A rover's battery must stay put when the machine bounces over stones or is tipped for service. Design the clamp that holds it down.

Datum is the centre of the battery's top face. The pack is 74 mm across and 55.5 mm along, and weighs 0.58 kg. Two posts of 10 mm diameter stand on the centre line, 39 mm ahead of and behind the datum, their tops 2.8 mm above the pack. Each has an M3 thread below it. A foam pad 4 mm thick goes between clamp and pack and is squeezed to 2.8 mm.

Allow for a jolt of 5 g, which is 28 N upward. The place is sheltered and mildly warm. We build one rover a year, with one clamp.

A straight bar across the two posts does the job: 20 mm wide, 90 mm long and 8 mm thick, with two 3.4 mm holes 78 mm apart. Its flat underside lands on the posts, so they set the foam's squeeze and the screws cannot crush the pack.

For the jolt I take the whole 28 N at mid-span, which is worse than the spread load under the foam. The bending moment is 28 x 78 / 4 = 546 N mm. Over a section modulus of 20 x 8² / 6 = 213 mm³ that gives 2.6 MPa, low for PLA. The bar bends about 0.1 mm, so the foam keeps its grip.

It is printed lying flat, with the layers running along the bar, so bending does not try to peel them apart. The corners are rounded to 5 mm.

The part in CadQuery (millimetres):

```python
"""Battery clamp. The origin is the middle of its underside, 2.8 above the datum; y runs along the rover."""

import cadquery as cq

M3_CLEAR = 3.4
CLAMP_W, CLAMP_T, CLAMP_PITCH = 20, 8, 78

result = (
    cq.Workplane("XY")
    .rect(CLAMP_W, CLAMP_PITCH + 12)
    .extrude(CLAMP_T)
    .edges("|Z")
    .fillet(5)
    .cut(
        cq.Workplane("XY")
        .pushPoints([(0, e * CLAMP_PITCH / 2) for e in (-1, 1)])
        .circle(M3_CLEAR / 2)
        .extrude(CLAMP_T)
    )
)
```
